This is the magnet body of a brake that springs apply and a coil frees. Heights are from its pole face; angles are about the shaft.

The coil is a ring, 29.2 to 39.8 in diameter and 16.5 long, with 285 ampere-turns when hot. Its two leads, 1.6 thick, leave through the back at (±2.8, 17). Six springs, 3.8 in diameter, stand on a 22.75 radius at 0°, 60° and so on. They are 12.1 long when the armature is 0.1 away. Three M2.5 screws at 90°, 210° and 330°, on the same radius, reach 6.1 into the yoke.

A 15.5 shaft turns through the middle. The room is 51.4 in diameter and 25 long. At the worn gap of 0.22 the coil must still beat 171 N of spring force, at 130 °C. Build rate: 20,000 a year.

The yoke has to carry flux and let it go again, so it is pure iron powder without carbon, pressed, sintered and annealed. The coil's channel comes from the press. The pole face is ground, since the working gap is only 0.1 mm.

The channel is 29 to 40 mm across and 17 mm deep. Inside it, a pole with a 19 mm bore has 377 mm² and clears the shaft by 1.75 mm. The 4 mm back offers π × 29 × 4 = 364 mm² where the flux turns outward, about the same. That makes the yoke 21 mm long.

Across 0.22 mm, 285 ampere-turns pull about 260 N before the iron takes its share, against 171 N. The margin needs a test.

The outer ring, 51 mm across, also holds the 4 mm spring pockets, 12 mm deep. They leave walls of 0.75 mm, the part's weak spot. The M2.5 threads sit midway between pockets.

The model, in CadQuery:

```python
"""Brake yoke. The pot magnet; its pole face is z = 0."""

import math
import cadquery as cq

BRAKE_D = 51
BRAKE_BORE = 19
BRAKE_PCD = 45.5
SPACER_ANGLES = (90, 210, 330)
BRAKE_SPRINGS = 6
YOKE_L, COIL_IN_D, COIL_OUT_D, COIL_DEPTH, YOKE_TAP_DEPTH = 21, 29, 40, 17, 8
LEAD_PITCH = 2.8  # from the middle to each of the coil's two leads
BRAKE_LEADS, BRAKE_LEAD_HOLE = [(-LEAD_PITCH, 17), (LEAD_PITCH, 17)], 2
SPRING_POCKET_D = 4
SPRING_POCKET = 12


def polar(radius, degrees):
    return radius * math.cos(math.radians(degrees)), radius * math.sin(math.radians(degrees))


def pins(diameter, places, length):
    return cq.Workplane("XY").pushPoints(places).circle(diameter / 2).extrude(length)


def ring(outside, bore, length):
    return cq.Workplane("XY").circle(outside / 2).circle(bore / 2).extrude(length)


SPACERS = [polar(BRAKE_PCD / 2, a) for a in SPACER_ANGLES]
SPRING_PLACES = [polar(BRAKE_PCD / 2, k * 360 / BRAKE_SPRINGS) for k in range(BRAKE_SPRINGS)]

yoke = (
    ring(BRAKE_D, BRAKE_BORE, YOKE_L)
    .cut(ring(COIL_OUT_D, COIL_IN_D, COIL_DEPTH))
    .cut(pins(SPRING_POCKET_D, SPRING_PLACES, SPRING_POCKET))
    .cut(pins(2.5, SPACERS, YOKE_TAP_DEPTH))
    .cut(pins(BRAKE_LEAD_HOLE, BRAKE_LEADS, YOKE_L))
)

result = yoke
```
